Where the positive M6 stud leaves an alternator's earthed end wall, we need insulation that also controls the battery cable. The wall's outside is the datum; it is 4 mm thick. The stud stands 39 mm from the shaft's axis, in a square hole with 2 mm corner radii; it is 9.7 mm across at the wall's inside and, with 3° of draft, 10.1 mm at the outside. Within, a 14 mm insulating collar on the stud bears on the wall.

A 14 mm washer and a 3 mm nut clamp your part; the cable's lug then sits 4.5 mm above the surface they bear on. Lug and barrel are 12 mm wide. A belt wheel turns nearer the shaft, so the lug must point away from the shaft and swing no more than 15° either way, even while its nut is tightened.

Cooling ribs leave a channel 21 mm wide along the radius. Stud and wall need 1.5 mm of solid insulation between them. Expect 125 °C, dust and vibration. 30,000 a year.

A plain collar would insulate, but the lug could turn on it. This one has walls round the stud that are open only on the side away from the shaft.

The slot between the walls is 15 mm wide: it takes the 14 mm washer and lets a 12 mm lug swing about 7°. The walls are 2 mm thick at their foot, and draft thins them to 1.7 mm at the top; the shroud is 19 mm wide and fits the 21 mm channel. They reach 12 mm out from the stud and stand 9 mm above the wall. The lug sits at 1.5 + 4.5 = 6 mm, so 3 mm of wall is left to stop it.

The tightening torque ends in a square spigot, 9.6 mm across, which the hole keys. The hole's draft lets the spigot turn by up to 3°, so the lug may swing about 7 + 3 = 10° in all, within the 15° allowed. The spigot is 3.7 mm long and stops 0.3 mm short of the inner collar, so the floor seats. Round its 6.2 to 6.4 mm bore at least 1.5 mm of insulation is left.

BMC, compression moulded, bears the clamping and the heat without creeping away under the nut as a softer plastic would.

The model, in FreeCAD:

```python
"""Outer bush. A shroud that is open toward x, on a square spigot that keys it in the end wall."""

import math
import FreeCAD as App
import Part
from FreeCAD import Vector

REAR_END_AT = 101.5
REAR_FLOOR_AT = 97.5
BUSH_BORE = 6.2
BUSH_FLANGE = 1.5
BUSH_SQUARE = 9.6
BUSH_CORNER = 2
SHROUD_SLOT, SHROUD_WALL, SHROUD_HEIGHT, SHROUD_REACH = 15, 2, 9, 12  # it keeps the battery's lug pointing away from the rear wheel


def plan(half, reach, z):
    """The outline of the shroud or its slot: straight toward x, round at the back."""
    a, b, c, d = Vector(0, -half, z), Vector(reach, -half, z), Vector(reach, half, z), Vector(0, half, z)
    return Part.Wire([
        Part.LineSegment(a, b).toShape(),
        Part.LineSegment(b, c).toShape(),
        Part.LineSegment(c, d).toShape(),
        Part.Arc(d, Vector(-half, 0, z), a).toShape(),
    ])


def square(size, corner, z):
    """A square outline with rounded corners."""
    half = size / 2
    middle = half - corner
    diagonal = middle + corner * math.sqrt(0.5)
    edges = []
    for quarter in range(4):
        turn = App.Rotation(Vector(0, 0, 1), 90 * quarter)
        a, b, c, d = [turn.multVec(Vector(x, y, z)) for x, y in ((half, -middle), (half, middle), (diagonal, diagonal), (middle, half))]
        edges += [Part.LineSegment(a, b).toShape(), Part.Arc(b, c, d).toShape()]
    return Part.Wire(edges)


def drafted_plan(half, reach, floor, taper):
    """A prism from the floor to the top of the shroud, whose walls lean in by taper as they leave the floor."""
    inset = (SHROUD_HEIGHT - floor) * math.tan(math.radians(taper))
    return Part.makeLoft([plan(half, reach, floor), plan(half - inset, reach - inset, SHROUD_HEIGHT)], True, True)


spigot = REAR_END_AT - REAR_FLOOR_AT - 0.3

shroud = drafted_plan(SHROUD_SLOT / 2 + SHROUD_WALL, SHROUD_REACH, 0, 1)
slot = drafted_plan(SHROUD_SLOT / 2, SHROUD_REACH + 1, BUSH_FLANGE, -1)
part = shroud.cut(slot)

# the edges of the slot's floor, but for the one at its open end
floor_edges = [e for e in part.Edges if abs(e.CenterOfMass.z - BUSH_FLANGE) < 0.01 and e.CenterOfMass.x < SHROUD_REACH - 1]
part = part.makeFillet(0.4, floor_edges)

inset = spigot * math.tan(math.radians(1))
key = Part.makeLoft([
    square(BUSH_SQUARE - 2 * inset, BUSH_CORNER - inset, -spigot),
    square(BUSH_SQUARE, BUSH_CORNER, 0),
], True, True)
part = part.fuse(key).removeSplitter()

bore = Part.makeCone(BUSH_BORE / 2 + 0.1, BUSH_BORE / 2, spigot + BUSH_FLANGE, Vector(0, 0, -spigot))
result = part.cut(bore)
Part.show(result)
```
